This is the still shaft of a driven conveyor roller; the roller's body turns round it on two ball bearings. Positions are from the drive-end face.

- Rails 260 mm apart hold the ends, which are 14 mm round, by M8 bolts needing 15 mm of thread.
- Bearings, 15 mm bore: at 41 to 50 and 229.5 to 238.5. Their inner rings slide on.
- Retaining rings DIN 471 15 x 1 hold the stack, whose outer faces are at 15 and 238.5, with 0.4 mm total play. Nothing else may locate it.
- Push-on covers fill 4 to 12 and 241.5 to 249.5 and need an end stop. Their inner beads are 13.4 mm across at the crest, at 9.5 and 244, and slope back to 14.2 mm at the end stop.
- Loads: 1,060 N and 1,290 N down at the bearings, plus 433 N sideways at the first.
- Tilt in the bearings: under 10 minutes of arc.
- Room between the bearings: 28 mm across.
- 10,000 a year, in varying lengths.

Tilt governs. The weight bends the shaft with 46 and 35 N m at the bearings. A plain 15 mm bar would tilt about 25 minutes; 20 mm between the bearings gives about 8, or an estimated 9.9 with the narrower ends and the belt pull. So I start from 20 mm bright bar, leave the middle as bought and turn only the ends. Free-cutting steel suits the turning, grooving and tapping. The journal sees 146 MPa, well below yield.

The 20 mm shoulders start 1 mm clear of the bearings, at 51 and 228.5, so the retaining rings alone set the play. That gap also leaves room for a 0.6 mm root radius, larger than the bearing's 0.3 mm chamfer would clear. 

The step from 14 to 15 mm stops each cover, and a groove 13.2 mm across and 2 mm wide takes the crest of its bead. The thread is 18 mm deep, with the tap drill going to 22 mm.

The model, in OpenSCAD:

```openscad
// Shaft.

$fn = 96;

BREAK = 0.2;
BEARING_BORE = 15;
BEARING_W = 9;
PULLEY_SEAT_Z = 34;
IDLE_SEAT_Z = 8;
IDLE_SHOULDER_Z = IDLE_SEAT_Z + BEARING_W;
COVER_PROUD = 3;
COVER_L = 8;
// ramped both ways, so that the cover pulls off again
BEAD_H = 0.3;
BEAD_W = 1.6;
BEAD_PLAY = 0.2;
NOSE_L = 6;
FLANGE_T = 2.5;
TEETH_W = 29;
NECK_L = 1.5;
COLLAR_L = 7;
TEETH_Z = NOSE_L + FLANGE_T;
INNER_FLANGE_Z = TEETH_Z + TEETH_W;
NECK_Z = INNER_FLANGE_Z + FLANGE_T;
COLLAR_Z = NECK_Z + NECK_L;
HEAD_L = COLLAR_Z + COLLAR_L;
TUBE_L = 187;
RIM_L = 4;
SHAFT_L = 260;
END_D = 14;
STAND_OUT = 4;
SHAFT_CHAMFER = 0.3;
THREAD_D = 8;
COUNTERSINK_D = 9;
BAR_D = 20;
JOURNAL_D = BEARING_BORE;
SHOULDER_R = 0.6;
THREAD_L = 18;
TAP_DRILL = 6.8;
DRILL_L = 22;
DRILL_POINT = 140;
// the retaining rings locate the body, each one way; the shoulders stand clear
END_PLAY = 0.4;
SHOULDER_GAP = 1;
COVER_BEAD_Z = 6;
COVER_GROOVE_D = END_D - 2 * BEAD_H - BEAD_PLAY;
COVER_GROOVE_W = BEAD_W + 2 * BEAD_PLAY;
SPACER_L = PULLEY_SEAT_Z - IDLE_SEAT_Z;  // brings the drive end's ring within reach of pliers
RING_T = 1;
RING_GROOVE_D = 14.3;
RING_GROOVE_W = 1.1;
PULLEY_X = STAND_OUT + COVER_PROUD;
TUBE_X = PULLEY_X + HEAD_L;
IDLE_X = TUBE_X + TUBE_L + RIM_L;
BEARINGS_X = [PULLEY_X + PULLEY_SEAT_Z, IDLE_X - IDLE_SHOULDER_Z];
SHOULDERS_X = [BEARINGS_X[0] + BEARING_W + SHOULDER_GAP, BEARINGS_X[1] - SHOULDER_GAP];
SPACER_X = BEARINGS_X[0] - SPACER_L;
RINGS_X = [SPACER_X - END_PLAY / 2 - RING_T, IDLE_X - IDLE_SEAT_Z + END_PLAY / 2 + RING_T];
COVERS_X = [STAND_OUT, IDLE_X + COVER_PROUD];
STEPS_X = [COVERS_X[0] + COVER_L, COVERS_X[1] - COVER_L];
COVER_GROOVES_X = [COVERS_X[0] + COVER_BEAD_Z, COVERS_X[1] - COVER_BEAD_Z];
eps = 0.01;

// The modules below draw half sections to revolve: x is the radius, y the height.

module length_of_bar(d, ends, chamfer) {
    r = d / 2;
    polygon([
        [0, ends[0]], [r - chamfer, ends[0]], [r, ends[0] + chamfer],
        [r, ends[1] - chamfer], [r - chamfer, ends[1]], [0, ends[1]]
    ]);
}

// Fillet below a shoulder at height 0
module shoulder_fillet() {
    translate([JOURNAL_D / 2, 0])
        difference() {
            translate([-eps, -SHOULDER_R])
                square([SHOULDER_R + eps, SHOULDER_R + eps]);
            translate([SHOULDER_R, -SHOULDER_R])
                circle(SHOULDER_R);
        }
}

module groove(d, z, width) {
    translate([d / 2, z])
        square([(BAR_D - d) / 2, width]);
}

module tapped_hole() {
    point = TAP_DRILL / 2 / tan(DRILL_POINT / 2);
    polygon([
        [-eps, -eps],
        [COUNTERSINK_D / 2, -eps],
        [COUNTERSINK_D / 2, 0],
        [THREAD_D / 2, (COUNTERSINK_D - THREAD_D) / 2],
        [THREAD_D / 2, THREAD_L],
        [TAP_DRILL / 2, THREAD_L],
        [TAP_DRILL / 2, DRILL_L],
        [0, DRILL_L + point],
        [-eps, DRILL_L + point]
    ]);
}

module shaft() {
    rotate_extrude()
        difference() {
            union() {
                length_of_bar(END_D, [0, SHAFT_L], SHAFT_CHAMFER);
                // Journals: their steps stop the covers; between them the full bar keeps the bearings square
                length_of_bar(JOURNAL_D, STEPS_X, BREAK);
                length_of_bar(BAR_D, SHOULDERS_X, BREAK);
                translate([0, SHOULDERS_X[0]]) shoulder_fillet();
                translate([0, SHOULDERS_X[1]]) mirror([0, 1]) shoulder_fillet();
            }
            // Grooves for the retaining rings and the covers' beads
            for (z = [RINGS_X[0], RINGS_X[1] - RING_GROOVE_W])
                groove(RING_GROOVE_D, z, RING_GROOVE_W);
            for (z = COVER_GROOVES_X)
                groove(COVER_GROOVE_D, z - COVER_GROOVE_W / 2, COVER_GROOVE_W);
            tapped_hole();
            translate([0, SHAFT_L]) mirror([0, 1]) tapped_hole();
        }
}

shaft();
```
